- Carries one motor of a folding drone and folds by hand about a vertical hinge, 112 degrees anticlockwise from above. Needed: 100,000 a year.
- Datum: hinge axis at x = y = 0, underside at z = 0, rotor axis at x = 76.
- Upper bearing: a fixed ring with a 5.6 mm bore, z = 11.5 to 13.7. The lower bearing belongs to the cover.
- Motor: 15 mm base on z = 5, three M1.6 threads on a 9 mm circle, 3 mm screws from below. Its 17.4 mm bell turns from z = 8.3 up.
- Three 0.8 mm leads run from the motor to the hinge and out upward on its axis.
- A cover 1 mm thick closes the underside, with 1.4 mm screws at x = 28 and 59. Its outer face lies at z = 3.1 up to x = 9, and slopes down to z = 0 at x = 14. It carries a hollow leg, centred 8.9 mm from the rotor axis, 25.5 degrees toward -y, which needs side support.
- Fixed walls stop the arm by its flanks at both ends of travel. A spring bump (24 N/mm) bears on the root, at 212.5 degrees when open.
- Loads: 8 N up at the leg; 8 N at the motor against the open stop.

Three leads are slow to thread through a long closed tube, so the arm is a channel open downward, and only the short journal has to be threaded. A two-plate mould forms it in ABS without slides.

It is 9 mm wide and, with its cover, 12 mm deep. 8 N at the leg, about 84 mm out, gives some 600 N mm at the neck and about 12 MPa there. The flanks are 2.7 mm thick at the neck, where the stops press, and thin from 1.8 to 1.3 mm along the middle to save weight. The leads leave through the 5.4 mm journal, whose bore is about 3.2 mm; three leads together measure 1.7 mm.

The round root has two notches, 0.6 mm deep, each 6 degrees past a stop. The bump never reaches the bottom, so it keeps pressing the arm against the wall and takes up play.

The pod is 18.2 mm across with a 1.2 mm floor for the motor screws. Its rim ends at z = 8, 0.3 mm below the bell. A slotted tenon reaches 8 mm below the underside into the leg and takes its side loads, which the thin cover could not.

The part in build123d (millimetres):

```python
"""Front arm left."""

import functools
import math
from build123d import *

DRAFT = 1.0
RIB_DRAFT = 0.6
SMALL_BOSS = 3.0
SMALL_PILOT = 1.1
SWEEP = 32.5  # of each arm from square
ARM = 76  # hinge to rotor
FOLD = 112
ARM_HALF, ARM_DEEP, ARM_BEVEL = 4.5, 12, 1.5
NECK_WALL, ROOT_WALL, ARM_WALL, COVER = 2.7, 1.8, 1.3, 1.0  # the flanks are thickest at the stops and at the pod
SEAT, NECK_LOW, NECK_TOP = 3.0, 3.1, 11.4  # above the arm's underside
NECK_END, RAMP_START = (14, 20), 63.5
FRONT_KNEE = (9, 14)
BARREL = 9.4
JOURNAL = 5.4
JOURNAL_LONG = 2.4
WIRE_BORE, JOURNAL_BORE = 4.8, 3.2  # in the barrel, and in the journal above it
LEAD_IN = 0.35  # on the journals and in their bores
PLAY = 0.2  # on the diameter of moulded running fits
NOTCH, NOTCH_DEEP, NOTCH_LEAD = 3, 0.6, 6  # the notches lie past the stops, so the spring rides on their edge and holds the arm against the stop
POD, POD_HIGH, POD_FLOOR = 18.2, 8, (3.8, 5)
POD_WALL = 1.7  # under the floor
COVER_SCREWS, COVER_CUP = (28, 59), 2.4
LEG_TURN, LEG_OUT, LEG_LONG = -25.5, 12.2, 34
LEG_TOP, LEG_TIP = (6.8, 9.6), (4.8, 6)
LEG_WALL, TENON, TENON_SLOT = 1.05, 8, 3.6  # the arm's tenon in the hollow leg
MOTOR_PCD = 9
SUB = Mode.SUBTRACT


def tan(degrees):
    return math.tan(math.radians(degrees))


def turned(point, degrees):
    c, s = math.cos(math.radians(degrees)), math.sin(math.radians(degrees))
    return (point[0] * c - point[1] * s, point[0] * s + point[1] * c)


def inset(points, by):
    """An anticlockwise outline moved inward."""
    out = []
    for before, here, after in zip(points[-1:] + points[:-1], points, points[1:] + points[:1]):
        a, b = (Vector(here) - Vector(before)).normalized(), (Vector(after) - Vector(here)).normalized()
        reach = by / (1 + a.dot(b))
        out.append((here[0] - (a.Y + b.Y) * reach, here[1] + (a.X + b.X) * reach))
    return out


def ring(points, z, curve=(0, 0)):
    """A closed outline at height z; the points of the range curve lie on one spline."""
    spots = [Vector(x, y, z(y) if callable(z) else z) for x, y in points]
    first, last = curve
    rest = spots[last:] + spots[:first + 1]
    edges = [Edge.make_spline(spots[first:last + 1])] if last else []
    return Wire(edges + [Edge.make_line(a, b) for a, b in zip(rest, rest[1:])])


def peg(x, y, z0, z1, d, draft=RIB_DRAFT):
    """A round boss or hole, d across at z0, that narrows toward z1."""
    high, foot = abs(z1 - z0), Plane((x, y, z0), z_dir=(0, 0, z1 - z0))
    return Solid.make_cone(d / 2, d / 2 - high * tan(draft), high, foot) if draft else Solid.make_cylinder(d / 2, high, foot)


def rib(corners, z0, z1, draft=RIB_DRAFT):
    """A rib or pocket with that outline at z0, which narrows toward z1."""
    return Solid.make_loft([ring(corners, z0), ring(inset(corners, abs(z1 - z0) * tan(draft)), z1)], ruled=True)


def bar(x0, x1, y0, y1, z0, z1, draft=RIB_DRAFT):
    (x0, x1), (y0, y1) = sorted((x0, x1)), sorted((y0, y1))
    return rib([(x0, y0), (x1, y0), (x1, y1), (x0, y1)], z0, z1, draft)


def along_y(profile, half):
    return Solid.extrude(Face(Wire.make_polygon([(x, -half, z) for x, z in profile])), (0, 2 * half, 0))


def underside(knee, z, start=-20, end=ARM + 30):
    """The side view of the arm's underside, raised by z."""
    return [(start, NECK_LOW + z), (knee[0], NECK_LOW + z), (knee[1], z), (end, z)]


def below_arm(knee, z):
    return along_y(underside(knee, z) + [(ARM + 30, -60), (-20, -60)], 40)


def beam(end, neck=0.0, root=0.0, tip=0.0):
    """The arm's outer body; with the walls at neck, root and tip, its channel."""
    sections, blend = [], [(NECK_END[1] + 5, ARM_DEEP, root, root)] * (neck > root)
    for x, top, wall, roof in ((0, NECK_TOP, neck, root), (NECK_END[0], NECK_TOP, neck, root), (NECK_END[1], ARM_DEEP, neck, root), *blend,
                               (RAMP_START - tip / 2, ARM_DEEP, tip, tip), (ARM - POD / 2 - 0.3 - tip / 2, POD_HIGH, neck, tip), (end, POD_HIGH, neck, tip)):
        w, bevel, z = ARM_HALF - wall, ARM_BEVEL - 0.55 * roof, top - roof
        half = [(w, 0), (w - (z - bevel) * tan(DRAFT), z - bevel), (w - bevel - 0.2, z)]
        sections.append(Wire.make_polygon([(x, y, z) for y, z in half] + [(x, -y, z) for y, z in reversed(half)]))
    return Solid.make_loft(sections, ruled=True)


def leg_place():
    return Location((ARM, 0, 0), (0, 0, LEG_TURN))


def arm_room(leg):
    """All that the core of the arm's mould forms."""
    room = [beam(ARM - 5.6, NECK_WALL, ROOT_WALL, ARM_WALL), peg(0, 0, 0, NECK_TOP - ROOT_WALL - 0.1, WIRE_BORE), peg(0, 0, SEAT, NECK_TOP + JOURNAL_LONG, JOURNAL_BORE + 0.2),
            peg(ARM, 0, 0, POD_FLOOR[0], POD - 2 * POD_WALL, DRAFT)]
    return room + [tenon_slot()] * leg


def tenon_slot():
    return bar(POD / 2 - 4, LEG_OUT - 2.6, -TENON_SLOT / 2, TENON_SLOT / 2, -TENON - 1, POD_FLOOR[0]).moved(leg_place())


def tenon():
    """Reaches down into the hollow leg and takes its side loads."""
    return leg_body(LEG_WALL + PLAY / 2, POD_FLOOR[0] + 0.1).split(Plane.XY.offset(-TENON), Keep.TOP).cut(tenon_slot())


def detents():
    """Where the notches lie on the barrel, for open and folded."""
    return (180 + SWEEP + NOTCH_LEAD, 180 + SWEEP - FOLD - NOTCH_LEAD)


def arm(knee, leg):
    """An arm that folds anticlockwise."""
    with BuildPart() as piece:
        add([beam(ARM - 6), peg(0, 0, 0, NECK_TOP, BARREL + 0.15), peg(0, 0, NECK_TOP - 0.1, NECK_TOP + JOURNAL_LONG, JOURNAL, 0), peg(ARM, 0, 0, POD_HIGH, POD, DRAFT)])
        chamfer(piece.edges().group_by(Axis.Z)[-1], LEAD_IN)
        if leg:
            lug = rib([(6, -LEG_TOP[1] / 2), (LEG_OUT - 1, -LEG_TOP[1] / 2), (LEG_OUT, 1 - LEG_TOP[1] / 2), (LEG_OUT, LEG_TOP[1] / 2 - 1), (LEG_OUT - 1, LEG_TOP[1] / 2), (6, LEG_TOP[1] / 2)], 0, POD_HIGH - 0.6, DRAFT)
            add(lug.cut(along_y([(LEG_OUT + 0.5, 2.6), (LEG_OUT + 0.5, 9), (POD / 2 - 1.1, 9)], 10)).moved(leg_place()))
        add([*arm_room(leg), below_arm(knee, COVER), peg(ARM, 0, POD_FLOOR[1], POD_HIGH + 1, POD - 2.4, -DRAFT)], mode=SUB)
        if leg:
            add(tenon())
        add([peg(x, 0, COVER_CUP, ARM_DEEP - 0.6, SMALL_BOSS, -RIB_DRAFT) for x in COVER_SCREWS])
        add([bar(x - 0.5, x + 0.5, -ARM_HALF, -1, COVER_CUP, ARM_DEEP, -RIB_DRAFT) & beam(ARM - 6, 0.6, 0.6, 0.6) for x in COVER_SCREWS])  # ties each boss to one wall; the leads pass along the other
        add([*(peg(x, 0, COVER_CUP, COVER_CUP + 6, SMALL_PILOT, 0) for x in COVER_SCREWS),
             *(peg(*turned((BARREL / 2 - NOTCH_DEEP + NOTCH / 2, 0), a), 0, NECK_TOP + 0.1, NOTCH - 0.15, -RIB_DRAFT) for a in detents())], mode=SUB)
        with BuildSketch(Plane.XY.offset(POD_FLOOR[0] - 0.5)):
            with Locations((ARM, 0)):
                Circle(2)
                with PolarLocations(MOTOR_PCD / 2, 3):
                    Circle(0.9)
        extrude(amount=2.5, mode=SUB)
    return piece.part


def leg_body(wall=0.0, top=COVER):
    """The leg up to that height; with a wall, its hollow."""
    sections, tip = [], 0.8 - LEG_LONG
    for z in (top, tip + wall):
        down = (COVER - z) / (COVER - tip)
        deep, wide = (a + (b - a) * down for a, b in zip(LEG_TOP, LEG_TIP))
        with BuildSketch(Plane.XY.offset(z)) as section:
            with Locations((LEG_OUT + 0.05 - 0.5 * down - deep / 2, 0)):
                RectangleRounded(deep - 2 * wall, wide - 2 * wall, 1.5 - wall)
        sections.append(section.sketch.face().outer_wire())
    return Solid.make_loft(sections, ruled=True).moved(leg_place())


@functools.cache
def make_front_arm_left():
    return arm(FRONT_KNEE, True)


result = make_front_arm_left()
```
